Each wheel motor of a small pushing robot hangs on a printed plastic wall, 3 mm thick where a 25 mm gearbox face bears on its inside. Two M3 button-head screws, 8 mm long with 5.7 mm heads, come through from outside, 8.5 mm either side of the shaft axis, into threads 4.5 mm deep; at 0.3 N m each pulls about 500 N, which has to be spread over the plastic. A coupling turns on the axis: 8 mm in diameter from 1.5 mm outside the wall, and 11 mm from 4 mm out. The place is dusty but dry, and 200 are needed a year.

The screw heads alone would press on the wall with 500 / 16.4 mm² = 30 MPa, and a print creeps under that. A plate shared by both screws squeezes the wall against the gearbox over about 280 mm², which brings the average down to 1000 / 280 = 3.6 MPa.

Stainless steel 304 needs no coating. The plate is flat, so it is cut by laser from 1.5 mm sheet and tumbled. That thickness leaves 8 − 3 − 1.5 = 3.5 mm of screw in the 4.5 mm threads, and keeps the heads 0.85 mm short of the coupling's thick part.

The outline is 27 x 16 mm, which carries both heads fully and reaches past the gearbox at its ends. The 9.5 mm bore is wider than the coupling's neck and still leaves 2 mm of steel beside each 3.4 mm screw hole.

The part in CadQuery (millimetres):

```python
"""Motor plate. Clamps the side wall flat against a gearbox's face"""

import cadquery as cq

CLEAR_D = 3.4
SHEET, SHEET_R = 1.5, 3
MOTOR_PLATE_L, MOTOR_PLATE_W, MOTOR_PLATE_BORE = 27, 16, 9.5
MOTOR_PITCH = 17

plate = (
    cq.Workplane("XY")
    .rect(MOTOR_PLATE_L, MOTOR_PLATE_W)
    .extrude(SHEET)
    .edges("|Z")
    .fillet(SHEET_R)
    .cut(cq.Workplane("XY").circle(MOTOR_PLATE_BORE / 2).extrude(SHEET))
    .cut(
        cq.Workplane("XY")
        .rarray(MOTOR_PITCH, 1, 2, 1)
        .circle(CLEAR_D / 2)
        .extrude(SHEET)
    )
)

result = plate
```
